Needed: the piece that joins an exercise bike's display console to the top of its post. Datum: the centre of the post's top face, x to the rider.

The post has M8 threads at (-27, ±49) and (45, ±34), and cables come up near (8, 0). The console's flat underside slopes 13 degrees down towards the rider and passes 18.5 mm above the datum. Measured along that slope from above the datum, it has pilots for 4.2 mm tapping screws at -61.5 and 43.5 mm, ±85 mm across. An opening in the underside, from -6.5 to 57.5 mm and ±44 mm across, takes the cables and the heads of the rear post bolts. A rear cover hangs from two M4 screws at -6.5, ±85 mm.

People push on the display's top edge, which bends the bracket with up to 71 N m. Two 6 mm steel stays, drawn separately, can be welded in at 62 to 68 mm either side of the middle.

Sweat; 3,000 a year, and the maker has no stamping press.

Two flat seats, 13 degrees apart, come from a single 4 mm sheet of S235. The laser cuts a 124 mm wide tongue free inside a frame, and one fold sets it down onto the post. The fold's inner radius is 4 mm, one thickness. The bracket is then powder-coated, with its threads masked.

The bare sheet is too weak. At the fold, 71 N m on 124 x 4² / 6 = 331 mm³ gives 215 MPa, too near the steel's 235. The frame's two 33 mm sides are weaker still: beside the slit's end they carry the same moment on 2 x 33 x 4² / 6 = 176 mm³, which gives 403 MPa, and they would yield. So the bracket relies on the welded stays, which tie the frame to the tongue's edges. They lie under the 5 mm slit beside the tongue, where they touch both.

The tongue has four 9 mm holes for the post's bolts and a 36 mm opening for the cables. The frame is 200 mm wide, to reach the console's screws at ±85 mm, and has 4.8 mm holes for them. Two M4 threads cut straight into the sheet hold the rear cover.

The part in CadQuery (millimetres):

```python
"""Console bracket, drawn with its frame flat: x runs down the console's slope to the rider, and z = 0 is the frame's underside.
The centre of the post's top face lies at (110.7, 0, -14.05), and that face is tilted 13 degrees to the frame."""

import cadquery as cq

SIDES = (1, -1)  # right, left
POST_PORTS = [(x, s * y) for x, y in ((-27, 49), (45, 34)) for s in SIDES]  # screw ports
DECK_TILT = 13
BRACKET_T = 4
BRACKET_X = 172
BRACKET_HEEL = 62
BRACKET_SCREWS, BACK_SCREWS = [(x, s * 85) for x in (45, 150) for s in SIDES], [(100, s * 85) for s in SIDES]

TONGUE_HALF, TONGUE_END = 62, -52


def bracket_frame():
    """The tongue is cut free on three sides."""
    slit = [(32, TONGUE_HALF + 5), (BRACKET_X + 5, TONGUE_HALF + 5), (BRACKET_X + 5, TONGUE_HALF), (BRACKET_X, TONGUE_HALF)]
    return (
        cq.Workplane("XY")
        .moveTo((32 + 196) / 2, 0)
        .rect(196 - 32, 200)
        .extrude(BRACKET_T)
        .edges("|Z and >X")
        .fillet(15)
        .edges("|Z and <X")
        .fillet(8)
        .faces(">Z")
        .workplane(origin=(0, 0, 0))
        .polyline(slit + [(x, -y) for x, y in slit[::-1]])
        .close()
        .cutThruAll()
        .pushPoints(BRACKET_SCREWS)
        .hole(4.8)
        .pushPoints(BACK_SCREWS)
        .hole(4)
    )


def bracket_tongue():
    return (
        cq.Workplane("XY")
        .moveTo((TONGUE_END + BRACKET_HEEL) / 2, 0)
        .rect(BRACKET_HEEL - TONGUE_END, 2 * TONGUE_HALF)
        .extrude(BRACKET_T)
        .edges("|Z and <X")
        .fillet(22)
        .faces(">Z")
        .workplane(origin=(0, 0, 0))
        .pushPoints(POST_PORTS)
        .hole(9)
        .pushPoints([(8, 0)])
        .hole(36)
    )


# the bend between frame and tongue
root = (
    cq.Workplane("YZ", origin=(BRACKET_X, 0, 0))
    .moveTo(0, BRACKET_T / 2)
    .rect(2 * TONGUE_HALF, BRACKET_T)
    .revolve(DECK_TILT, (0, -BRACKET_T), (-1, -BRACKET_T))
)

tongue = (
    bracket_tongue()
    .translate((-BRACKET_HEEL, 0, BRACKET_T))
    .rotate((0, 0, 0), (0, 1, 0), -DECK_TILT)
    .translate((BRACKET_X, 0, -BRACKET_T))
)

result = bracket_frame().union(root).union(tongue)
```
